- Ties the lower end of a worn seat's leg to the wearer's boot, and lengthens as the wearer squats.
- Datum: the upper hinge axis; distances run down from it.
- Upper hinge: a 5 mm pin in a fork with a 10.8 mm gap. The swing is 148 degrees.
- Lower end: a flat slider, 16.6 mm wide and 6.2 mm thick, holds the boot's hinge pin at 132 mm when closed and draws out 28 mm. Its tail is forked, with 6.9 mm between the prongs, widened to 10 mm behind the barbs at their tips.
- A cover plate, 16.8 mm wide and 2.7 mm thick, lies over the slider from 13 to 107 mm. Two 2.5 × 8 mm screws hold it, at 50 and 80 mm. A lug under it, 9.6 mm wide, reaches 5.6 mm into the slider's way at 70 to 74 mm; it catches the barbs and so ends the slider's draw at 28 mm.
- Load: the hanging weight of one leg, about 8 N, and knocks from the side at the lower pin. No sitter's weight.
- Indoors, near the floor, with dirt.
- Annual need: 40,000.

Weight hardly matters here; a sideways knock on the drawn-out slider does. I make the link as a moulded PA6-GF30 channel, 22 × 12 mm, which opens to one side for the cover.

- **Mouth:** the last 12 mm, from 107 to 119 mm, is a closed box formed by a side core. It backs the slider from both faces, which an open channel could not do. A small lead-in eases assembly.
- **Slider's way:** 6.6 mm deep, which leaves 0.4 mm of play. The side walls are about 2.5 mm.
- **Neck:** above the slider's tail the walls thicken to 4.5 mm, where the channel runs into the eye.
- **Bosses:** two, 6.5 mm across, take the cover's screws and guide the slider's prongs.
- **Eye:** 10.4 mm wide, so it has 0.4 mm of play in its fork. It ramps into the body without a step, and small holes core its thick neck.

The model, in CadQuery:

```python
"""Heel link."""

import math
import cadquery as cq

SIDES = (-1, 1)  # left, right
DRAFT = 0.6
PLAY = 0.25  # running fits, on the diameter or width
LEAD_IN = 0.4
SMALL_SCREW = (2.5, 8, 4.4, 1.7, 1.12)
PILOT, TIP_ROOM = 0.84, 0.6  # a pilot hole's mouth, as a share of its screw; the room under a screw's tip
LONG_PIN = (5, 18.1, 8, 1.5)
LUG_R = 7.5
LINK_W, LINK_T, LINK_L, LINK_WALL, LINK_ROOM = 22, 12, 132, 2.5, 6.6
LINK_EYE_R, LINK_EYE_T, LINK_SHOULDER, LINK_END = 8.6, 10.4, 13, 119
LINK_NECK_END, LINK_NECK_WALL = 36, 4.5  # above the slider's tail the walls are thicker
LINK_CORES, LINK_CORE_D = [(4.6, -4.8), (1.8, -8), (5.2, -10)], 2  # holes that core the eye's neck
LINK_SCREWS_Z = (-50, -80)
LINK_BOSS_D = 6.5
KEEPER_END = 107
KEEPER_RECESS = 1.5


def sin(angle):
    return math.sin(math.radians(angle))


def tan(angle):
    return math.tan(math.radians(angle))


def outline(plane, *corners):
    """A flat polygon on that workplane; each corner (x, y, r) is rounded to its radius."""
    points = [cq.Vector(x, y) for x, y, _ in corners]
    for k, (point, (_, _, radius)) in enumerate(zip(points, corners)):
        back, on = ((points[i % len(points)] - point).normalized() for i in (k - 1, k + 1))
        half = math.degrees(back.getAngle(on)) / 2
        start = point + back * (radius / tan(half))
        crown = point + (back + on).normalized() * (radius / sin(half) - radius)
        end = point + on * (radius / tan(half))
        plane = plane.lineTo(start.x, start.y) if k else plane.moveTo(start.x, start.y)
        plane = plane.threePointArc((crown.x, crown.y), (end.x, end.y))
    return plane.close()


def mirrored(corners):
    """The same corners on the other side of x = 0, in the opposite order."""
    return [(-x, *rest) for x, *rest in reversed(corners)]


def rounded(width, height, radius):
    return cq.Sketch().rect(width, height).vertices().fillet(radius)


def pivot_bore(pin, width, draft=DRAFT, play=PLAY):
    """A running bore for that pin along x, through that width, with a lead-in at each end."""
    waist, x = (pin[0] + play) / 2, width / 2
    r = waist + (x - LEAD_IN) * tan(draft)
    return (
        cq.Workplane("XY")
        .polyline([(x, 0), (x, r + LEAD_IN), (x - LEAD_IN, r), (0, waist), (LEAD_IN - x, r), (-x, r + LEAD_IN), (-x, 0)])
        .close()
        .revolve(360, (0, 0, 0), (1, 0, 0))
    )


def make_heel_link():
    half, back, face, top = LINK_W / 2, -LINK_T / 2, LINK_ROOM / 2, LINK_T / 2
    flare = math.degrees(math.atan2(half - LINK_EYE_R, LINK_SHOULDER))
    edge = [(LINK_EYE_R * tan(45 - flare / 2), LINK_EYE_R, LINK_EYE_R - 0.3), (half, -LINK_SHOULDER, 20), (half, -LINK_END, 1.2)]
    lower, upper = (
        outline(cq.Workplane("YZ", origin=(face, 0, 0)), *edge, *mirrored(edge)).extrude(end - face, taper=DRAFT)
        for end in (back, top)
    )
    link = lower.union(upper).faces("<X or >X").edges().fillet(0.8)

    # The eye runs into the body without a step or a notch
    ramp = [(LINK_EYE_T / 2, LINK_W), (LINK_EYE_T / 2, -LUG_R - 0.6), (top + 0.1, 0.4 - LINK_SHOULDER), (top + 0.1, -LINK_L)]
    link = link.intersect(cq.Workplane("XZ").polyline(ramp + mirrored(ramp)).close().extrude(LINK_W, both=True))
    link = link.cut(
        cq.Workplane("YZ", origin=(top, 0, 0))
        .pushPoints([(side * y, z) for side in SIDES for y, z in LINK_CORES])
        .circle(LINK_CORE_D / 2)
        .extrude(-(top + face - 0.6), taper=DRAFT)
    )

    # The slider's way lies open under the keeper. At the mouth it is a closed box, which backs the slider against a push from either side
    inside = LINK_W - 2 * LINK_WALL + 0.2
    for width, start, end, corner, depth in (
        (inside, LINK_SHOULDER, LINK_NECK_END + 2, 1, top - face),
        (inside, LINK_NECK_END, KEEPER_END, 0.3, top + face),
        (LINK_W - 2 * LINK_NECK_WALL, LINK_SHOULDER + 0.2, LINK_NECK_END + 3, 2.5, top + face),
    ):
        link = link.cut(
            cq.Workplane("YZ", origin=(top, 0, -(start + end) / 2))
            .placeSketch(rounded(width, end - start, corner))
            .extrude(-depth, taper=DRAFT)
        )
    link = link.cut(heel_link_mouth())

    # Two bosses guide the slider's tail and carry the keeper
    screws = [(0, z) for z in LINK_SCREWS_Z]
    link = link.union(
        cq.Workplane("YZ", origin=(-face, 0, 0))
        .pushPoints(screws)
        .circle(LINK_BOSS_D / 2)
        .extrude(LINK_ROOM, taper=DRAFT)
    )
    link = link.cut(
        cq.Workplane("YZ", origin=(face, 0, 0))
        .pushPoints(screws)
        .circle(PILOT * SMALL_SCREW[0] / 2)
        .extrude(-(SMALL_SCREW[1] - (top - face - KEEPER_RECESS) + TIP_ROOM), taper=DRAFT)
    )
    return link.cut(pivot_bore(LONG_PIN, LINK_EYE_T))


def heel_link_mouth():
    """The closed end of the slider's way, with its lead-in."""
    depth = LINK_END - KEEPER_END + 0.2
    high, wide = (size + 2 * depth * tan(DRAFT) - 0.05 for size in (LINK_ROOM, LINK_W - 2 * LINK_WALL))
    end = cq.Workplane("XY", origin=(0, 0, -LINK_END))
    room = end.placeSketch(rounded(high, wide, 0.3)).extrude(depth, combine=False, taper=DRAFT)
    lead_in = (
        end.placeSketch(rounded(high + 2 * LEAD_IN, wide + 2 * LEAD_IN, 0.3 + LEAD_IN))
        .extrude(LEAD_IN + 0.1, combine=False, taper=45)
    )
    return room.union(lead_in)


result = make_heel_link()
```
